- Centres the upper end of a suspension spring under a fixed steel bridge, in a small indoor robot.
- Datum: the bridge's flat underside. The bridge is 6 mm thick and has a 5.5 mm hole on the spring's axis, for an M5 × 12 screw from above. M6 screws in 6.6 mm holes hold the bridge itself, so it can sit 0.3 mm off that axis.
- Spring: 22 mm outside, 17.6 mm inside, 63 mm long as fitted. Its lower end stands 65 mm below the datum.
- The spring pushes with 85 N as fitted and 126 N at full bump.
- The spring stands in a 23.5 mm well in a moving block. At full bump the block's top comes within 3 mm of the bridge, and closer when its rubber stop is squeezed.
- Two per robot, 4,000 a year.

The seat has to hold the spring on its axis and still let the moving block come close. A small turned piece in 6061 with a 22 mm flange does both. It is made from bar in one run: turned, tapped and parted off.

The flange is 2 mm thick, which fills the space between the 63 mm spring and the 65 mm depth. At 22 mm across it is as wide as the coil, which can overhang it by no more than its 0.3 mm play on the spigot. It also has 0.75 mm a side in the 23.5 mm well, which it enters if the rubber stop gives by more than 1 mm. It needs that room: the seat can sit 0.25 mm off in its screw hole and the bridge another 0.3 mm, 0.55 mm in all. A 23 mm flange would have only 0.25 mm a side, and could strike the well's rim.

Below the flange a 17 mm spigot stands 5 mm into the coil, with 0.3 mm clearance all round. A 1 mm chamfer leads the spring on. The M5 thread runs right through; the screw reaches 6 mm into the seat's 7 mm and doesn't come out at the end. The spring's force presses the seat against the bridge, so the screw only keeps it in place.

The model, in CadQuery:

```python
"""Spring seat, drawn upside down: z = 0 is the face against the bridge, and z points down from it."""

import cadquery as cq

SEAT_D, SEAT_T, SPIGOT_D, SEAT_H, SEAT_CHAMFER = 22, 2, 17, 7, 1

seat = (
    cq.Workplane("XY")
    .circle(SPIGOT_D / 2)
    .extrude(SEAT_H)
    .faces(">Z")
    .edges()
    .chamfer(SEAT_CHAMFER)
    .union(cq.Workplane("XY").circle(SEAT_D / 2).extrude(SEAT_T))
    .faces(">Z")
    .workplane(origin=(0, 0, 0))
    .hole(5)
)

result = seat
```
